- Closes the open side of a small wedge lift, to keep dirt and fingers out of its guides and screw. The lift has two such sides, and one piece should serve both.
- Datum: the lift's middle (y) and its underside (z).
- Seats: the end wall, from y = -39 to -33.5, and the bearing head, from y = 30 to 41. Both are flush and have M2.5 threads at y = ±36, z = 11.5 and 36.5.
- Base: its top is at z = 8.5. Foot screws stand just below it at y = ±25, in line with the cover.
- Moving table: comes down to z = 40.6 above the cover.
- A moving plate passes 1.5 mm outside the seats between y = 0 and 31.
- An end cover closes the lift at y = -39.
- No load but handling. Clean, dry room.
- 100 a year.

The cover has to be thin: a plate moves past only 1.5 mm from its seat. Sheet DC01 of 1 mm leaves 0.5 mm and is stiff enough between four screws. It is laser-cut flat and blackened, with no bend.

It runs from y = -39, where it meets the end cover, to y = 40. In height it stands on the base at 8.5 mm and ends at 39.5 mm, 1.1 mm below the table's lowest position.

Four 2.9 mm holes take M2.5 button screws at y = ±36. They lie outside the stretch where the plate passes, so their heads stay clear of it. The hole pattern is even about the middle, and the flat piece can be turned over to serve either side.

The lower edge has two windows, 6 mm wide and 9 mm high, over the foot screws at ±25 mm. Their upper corners have a 1 mm radius.

CAD program (OpenSCAD, mm):

```openscad
// Side cover, drawn lying flat: x is the lift's y, y is the lift's z, and z runs through the sheet.

$fn = 96;

SOLE_END = 40;
SOLE_T = 8.5;
LIFT_BOLTS = 25;
SKIN = 1;
WALL_Y = -39;
HEAD_TOP = 39.5;
SIDE_SCREWS = [for (y = [-36, 36], z = [11.5, 36.5]) [y, z]];
CLEARANCE = 2.9;
eps = 0.01;

module window(y) {
    hull() {
        translate([y - 3, SOLE_T - eps])
            square([6, 1]);
        for (side = [-1, 1])
            translate([y + side * 2, SOLE_T + 8])
                circle(r = 1);
    }
}

linear_extrude(SKIN)
    difference() {
        translate([WALL_Y, SOLE_T])
            square([SOLE_END - WALL_Y, HEAD_TOP - SOLE_T]);
        for (y = [-LIFT_BOLTS, LIFT_BOLTS])
            window(y);
        for (at = SIDE_SCREWS)
            translate(at)
                circle(d = CLEARANCE);
    }
```
